Four of these per unit clamp a stepper motor to an aluminium block and carry a steel end block, about 0.5 kg with its side plates, behind it. That makes 1,200 a year.

Measured back from the rear face of the motor's flange: the flange is 6 mm thick, with Ø4.5 holes on a 50 mm square. In front of it the block has M4 threads, 11 mm deep. The motor's back ends at 74.8 mm. It must not be squeezed, so the end block should rest at 75 mm. M4 screws come through the end block and reach 8.5 mm past its face.

Beside each hole the motor housing is cut away to a radius of 4.5 mm round the hole's axis. Along its middle the housing has ribs with gaps of 4.8 mm, and between them it is round, Ø57. The part must be tightened from outside with a spanner. The unit lies level on a punch press, in oil mist and steady shock.

A spanner has to grip in a narrow corner, so I start from hexagon bar. Across flats of 7 mm gives 8.1 mm over the corners. That is a radius of 4.04 mm, which turns inside the 4.5 mm relief. The relief has no room for the spanner's jaws, so they go in between two ribs, where the housing stands 6.9 mm from the post's axis. The spanner must be thinner than 4.8 mm.

The hexagon is 75 mm long. It bears on the motor's flange at one end and on the end block at the other, leaving the motor's back 0.2 mm free.

The front end is turned down to an M4 stud 14 mm long. It crosses the 6 mm flange and enters the block by 8 mm, twice its diameter, which suits aluminium. Only the last 10 mm are threaded.

The rear end has an M4 thread 12 mm deep, more than the screw's 8.5 mm, so the screw clamps before it bottoms. Nothing in the part's shape keeps either thread from working loose in steady shock, so I have the stud and the screw both set with medium-strength threadlocker. The threads must be free of oil when it goes on, and a spanner or key can still undo them.

At 1,200 a year, free-cutting 11SMnPb30 keeps the turning and tapping quick. Blackening gives enough protection in oil mist.

The model, in build123d:

```python
"""Post. It stands on the end block at z = 0 and points forward: the rear face of the motor's flange is at z = 75.

The stud and the end block's screw are both set with medium-strength threadlocker, on threads free of oil.
"""

from build123d import *

EDGE = 0.5  # edge break and lead-in
PITCH = {2: 0.4, 3: 0.5, 4: 0.7, 5: 0.8}
DRILL_PAST = 3  # pitches of core hole under a blind thread
POST_M = 4
MOTOR_L = 81
MOTOR_FLANGE_T = 6
POST_AF = 7
POST_L = MOTOR_L - MOTOR_FLANGE_T
POST_STUD = 14
POST_TAP = 12
TOP = (Align.CENTER, Align.CENTER, Align.MAX)
X, Y, Z = Vector(1, 0, 0), Vector(0, 1, 0), Vector(0, 0, 1)


def facing(at, way):
    """A place whose z points along way."""
    return Location(Plane(origin=at, z_dir=way, x_dir=Y if abs(Vector(way).X) > 0.9 else X))


def turned(outline, mode=Mode.ADD):
    """Revolves an outline of (diameter, height) about Z."""
    with BuildSketch(Plane.XZ, mode=Mode.PRIVATE) as section:
        Polygon(*[(d / 2, z) for d, z in outline], align=None)
    revolve(section.sketch, Axis.Z, mode=mode)


def hole(d, depth):
    Cylinder(d / 2, depth, align=TOP, mode=Mode.SUBTRACT)


def tapped(d, depth):
    """A blind metric thread with its core hole."""
    hole(d, depth)
    hole(d - PITCH[d], depth + DRILL_PAST * PITCH[d])


def shaft_outline(steps):
    """The closed outline of a solid of revolution from its (diameter, height) steps."""
    return [(0, steps[0][1]), *steps, (0, steps[-1][1])]


POST_STUD_PROFILE = [(POST_M, POST_L), (POST_M, POST_L + POST_STUD - EDGE), (POST_M - 2 * EDGE, POST_L + POST_STUD)]

with BuildPart() as post:
    with BuildSketch():
        RegularPolygon(POST_AF / 2, 6, major_radius=False)
    extrude(amount=POST_L)
    turned(shaft_outline(POST_STUD_PROFILE))
    with Locations(facing((0, 0, 0), -Z)):
        tapped(POST_M, POST_TAP)

result = post.part
```
